A wheel is wanted for the third mesh of a tiny servo's gear train. It must turn as one with a separate metal pinion, which carries it on a pin. Datum: the wheel's underside on the pin's axis, z up, in mm.

- Driver: 11 teeth, module 0.15, 20°, shifted out by 0.4 module, centre 3.92 away, z −0.15 to 1.05.
- Metal pinion: 9 teeth, module 0.2, 25°, shifted out by 0.35. From z 0 to 1 its tips are turned down to 1.9 across; above z 1 they stand at full height, 2.3 across.
- Below: a wheel that overlaps this one, top face at z −0.15. On the pin itself, a plastic pinion 1.9 across ends at z 0, and the metal pinion stands on it.
- Above: the output wheel, underside at z 1.2, with a collar at z 1.1 that overlaps this wheel's rim.

The reduction here is 41:11. Stall puts 13.4 N mm through the joint with the pinion. The case is sealed and greased. Make 50,000 a year.

Stall torque sets the material. With 41 teeth the pitch radius is 3.075 mm, so the rim carries 13.4 / 3.075 = 4.4 N on 1 mm of face. On teeth of module 0.15 that is an estimated 82 MPa at the roots, too much for acetal, so the wheel is moulded in PA6-GF30.

A round press fit would have to carry the torque by friction on 1 mm of length. Instead the hole has the pinion's own tooth shape, cut off at 1.9 mm, and drives on the flanks. It is 0.01 mm tight across tips, flanks and roots alike, so nothing rattles. A countersink on top, 2.1 mm across, clears the corner where the full teeth begin; their tips seat on the face round it.

The wheel is 1 mm thick and leaves 0.2 mm to the output wheel and 0.1 mm to its collar. Three gates lie underneath in wells 0.4 mm deep, clear of the wheel that passes 0.15 mm below.

The part in CadQuery (millimetres):

```python
"""Third gear."""

import math
import cadquery as cq

DRAFT = 0.5
EDGE_BREAK = 0.1
LIGHT_PRESS = 0.01
MESHES = [(0.15, 10, 42, 20, 0.4), (0.15, 10, 42, 20, 0.4), (0.15, 11, 41, 20, 0.4), (0.2, 9, 30, 25, 0.35)]
PINION_ADDENDUM, WHEEL_ADDENDUM, ROOT_ROUND = 0.95, 1.1, 0.45  # in modules; with all play taken up, the contact ratio is 1.1 or more
GEAR_3 = (12.05, 13.05, 15.45)
STUB_D = 1.9  # over the metal pinion's teeth, where they are turned down to key it in its wheel
GATES = 3
WHEEL_GATE_R = 1.9
GATE_WELL_D = 1
GATE_WELL_DEPTH = 0.4


def polar(radius, degrees):
    return radius * math.cos(math.radians(degrees)), radius * math.sin(math.radians(degrees))


def gear_outline(module, teeth, angle, shift, addendum, phase=0.0):
    """Involute teeth with round roots; phase is the angle of the first tooth's middle."""
    alpha = math.radians(angle)
    pitch = module * teeth / 2
    base, root, tip = pitch * math.cos(alpha), pitch - module * (1.25 - shift), pitch + module * (addendum + shift)
    foot = max(base, root + ROOT_ROUND * module)
    flank = (foot + tip) / 2

    def half_tooth(radius):
        roll = math.acos(min(base / radius, 1))
        return math.degrees((math.pi / 2 + 2 * shift * math.tan(alpha)) / teeth + math.tan(alpha) - alpha - math.tan(roll) + roll)

    outline = cq.Workplane("XY").moveTo(*polar(foot, phase - half_tooth(foot)))
    for k in range(teeth):
        middle, step = phase + 360 * k / teeth, 360 / teeth
        outline = (
            outline
            .threePointArc(polar(flank, middle - half_tooth(flank)), polar(tip, middle - half_tooth(tip)))
            .threePointArc(polar(tip, middle), polar(tip, middle + half_tooth(tip)))
            .threePointArc(polar(flank, middle + half_tooth(flank)), polar(foot, middle + half_tooth(foot)))
            .threePointArc(polar(root, middle + step / 2), polar(foot, middle + step - half_tooth(foot)))
        )
    return outline.close()


def pinion_outline(mesh):
    """A gap faces -x; if the number of teeth is odd, a tooth faces +x."""
    module, teeth, _, angle, shift = MESHES[mesh]
    return gear_outline(module, teeth, angle, shift, PINION_ADDENDUM, phase=0 if teeth % 2 else 180 / teeth)


def wheel_outline(mesh):
    module, _, teeth, angle, shift = MESHES[mesh]
    return gear_outline(module, teeth, angle, -shift, WHEEL_ADDENDUM)


def stub_socket_outline():
    """The metal pinion's stub, with the press fit taken off tips, flanks and roots"""
    stub = pinion_outline(3).extrude(-1).intersect(cq.Workplane("XY").circle(STUB_D / 2).extrude(-1))
    return stub.faces(">Z").wires().toPending().offset2D(-LIGHT_PRESS / 2)


def gate_places(radius):
    return [polar(radius, 360 * k / GATES) for k in range(GATES)]


def gate_well_outline(radius):
    """The wells in which a gear's gates lie"""
    return cq.Workplane("XY").pushPoints(gate_places(radius)).circle(GATE_WELL_D / 2)


def make_third_gear():
    """A wheel with a toothed hole for the metal pinion, countersunk to clear the corner under its shoulder"""
    height = GEAR_3[1] - GEAR_3[0]
    socket = stub_socket_outline().extrude(height, combine=False)
    countersink = cq.Solid.makeCone(
        STUB_D / 2 - EDGE_BREAK, STUB_D / 2 + EDGE_BREAK, 2 * EDGE_BREAK, pnt=cq.Vector(0, 0, height - 2 * EDGE_BREAK)
    )
    gate_wells = gate_well_outline(WHEEL_GATE_R).extrude(GATE_WELL_DEPTH, taper=DRAFT)
    return wheel_outline(2).extrude(height).cut(socket).cut(countersink).cut(gate_wells)


result = make_third_gear()
```
